- Links the crank to a wing arm in a flapping aircraft's drive; this one link moves both wings.
- Pins: two parallel steel pins, 17.5 mm apart, each 1.50 mm in diameter where the link runs.
- Along each pin there is 1.3 mm between the head and the face behind it. The heads are 2.2 mm across.
- Motion: one end goes round a 6 mm radius up to 18 times a second, while the link swings through about 40°.
- Load: up to 6 N, push and pull, at every beat.
- Indoors at 30 to 70 % humidity, with light grease on the pins. The fit must not change with damp.
- 20 a year, without special tooling.

Push and pull of 6 N on two running fits calls for a stiff plastic that hardly swells. Acetal does that and runs on steel, so the link needs no bushes.

It is milled from sheet, with both eyes drilled in the same set-up, which fixes their 17.5 mm spacing.

- **Bores:** 1.55 mm, for 0.05 mm of play.
- **Thickness:** 1.1 mm, which leaves 0.2 mm of side play in the 1.3 mm space.
- **Eyes:** 2.6 mm across. The two walls beside a bore total 1.16 mm², so the mean stress is about 5 MPa.
- **Shank:** 2 mm wide. Pushed end to end it would buckle at about 19 N, three times the load.

The shank runs into the eyes with 0.8 mm fillets, since the load reverses at every beat.

The model, in OpenSCAD:

```openscad
// Connecting rod.

$fn = 96;

SHOULDER_RUN = 1.55;
ROD_L = 17.5;
ROD_T = 1.1;
ROD_W = 2;
ROD_EYE_D = 2.6;

eps = 0.01;

module rod_outline() {
    translate([0, -ROD_W / 2])
        square([ROD_L, ROD_W]);
    for (x = [0, ROD_L])
        translate([x, 0])
            circle(d = ROD_EYE_D);
}

module rod() {
    difference() {
        linear_extrude(ROD_T)
            rod_outline();
        for (x = [0, ROD_L])
            translate([x, 0, -eps])
                cylinder(d = SHOULDER_RUN, h = ROD_T + 2 * eps);
    }
}

rod();
```
